The top of a bench pressure gauge's case carries a weighing stand that must stay level and a post for the gauge under test; x runs from the middle and y back from the front edge, in mm. The stand, an estimated 100 N with all weights, rests on three pads with M6 x 0.75 studs, 7.5 mm long, at (-48, 100), (97, 310) and (-193, 310), while the 68 mm post at (157, 100) has three M5 threads in its base on a 54 mm circle, one straight behind its centre, and a fitting at (157, 110) that hangs down and is tightened from below with a 13 mm socket. The case is 428 mm wide, ends at y = 348.5 and supports the top only on two side flanges, x = 188 to 214 on each side, with 7 mm holes at x = ±197, y = 61 and 301; we need 200 a year.

Stiffness and thread length set the thickness, so this is a flat 7.94 mm S235 plate, 428 x 350 mm, laser cut. The flanges leave a 376 mm span. With all 100 N in the middle, the full-depth plate sags 100 x 376³/(48 x 210,000 x 14,600) = 0.04 mm; 1.52 mm sheet would sag about 140 times as much, or 5 mm.

The thickness also holds the pads' whole 7.5 mm studs in M6 x 0.75 threads. The left rear pad stands over a side flange, so a nut could not go under it.

Three 5.5 mm holes pass the post's screws. A 22 mm hole passes the fitting and its socket, and stays 3.2 mm from the nearest screw hole. The small holes are drilled, because they are narrower than the plate is thick. Studs welded underneath will meet the flange holes, so the top needs no holes there. Powder coat follows the welding.

The model, in build123d:

```python
"""Deck."""

from collections import namedtuple
from math import copysign, cos, radians, sin, tan
from build123d import *

Thread = namedtuple("Thread", "d pitch start end")
POINT = tan(radians(20)) / 2  # length of a 140 degree drill point, in diameters
CLEAR = {3: 3.4, 4: 4.5, 5: 5.5, 16: 16.5, 20: 20.5}  # clearance holes
FITTING_ROOM = 22  # hole that a fitting and its socket pass
CASE_W = 430
CASE_D = 350
DECK_T = 7.94
POST_AT = (157, 100)
POST_PORT = Plane((0, 10, 0), z_dir=(0, 0, -1))
POST_PCD = 54
STAND_AT = (-48, 200)
LEVELLERS = [(0, -100), (145, 110), (-145, 110)]
DECK_TAP = Thread(6, 0.75, DECK_T, 0)


def core(thread):
    return round(thread.d - thread.pitch, 1)


def past(thread, pitches):
    """The z that lies so many pitches beyond a thread's end."""
    return thread.end + pitches * copysign(thread.pitch, thread.end - thread.start)


def circle_of(pcd, count, first):
    return [(pcd / 2 * cos(radians(a)), pcd / 2 * sin(radians(a))) for a in range(first, first + 360, 360 // count)]


def turned(z, *steps, on=Plane.XY, mode=Mode.ADD):
    """Revolves, from z on, cylinders (diameter, to z) and cones (diameter, diameter, to z)."""
    points = [(0, z)]
    for *d, to in steps:
        points += [(d[0] / 2, z), (d[-1] / 2, to)]
        z = to
    with BuildSketch(Plane(on.origin, on.x_dir, -on.y_dir)) as section:
        Polygon(*dict.fromkeys(points + [(0, z)]), align=None)
    revolve(section.sketch, Axis(on.origin, on.z_dir), mode=mode)


def bored(z, *steps, on=Plane.XY):
    turned(z, *steps, on=on, mode=Mode.SUBTRACT)


def drilled(d, start, end, on=Plane.XY):
    bored(start, (d, end), (d, 0, end + copysign(POINT * d, end - start)), on=on)


def tapped(thread, on=Plane.XY, blind=True):
    bored(thread.start, (thread.d, thread.end), on=on)
    if blind:
        drilled(core(thread), thread.start, past(thread, 1.6), on)


def holes(d, places):
    """Round holes in a sketch."""
    with Locations(*places):
        Circle(d / 2, mode=Mode.SUBTRACT)


POST_SCREWS = circle_of(POST_PCD, 3, 90)

with BuildPart() as deck:
    with BuildSketch():
        RectangleRounded(CASE_W - 2, CASE_D, 2, align=(Align.CENTER, Align.MIN))
        with Locations(POST_AT):
            holes(CLEAR[5], POST_SCREWS)
            holes(FITTING_ROOM, [(0, POST_PORT.origin.Y)])
    extrude(amount=DECK_T)
    for place in LEVELLERS:
        tapped(DECK_TAP, Plane(Vector(STAND_AT) + place), blind=False)

result = deck.part
```
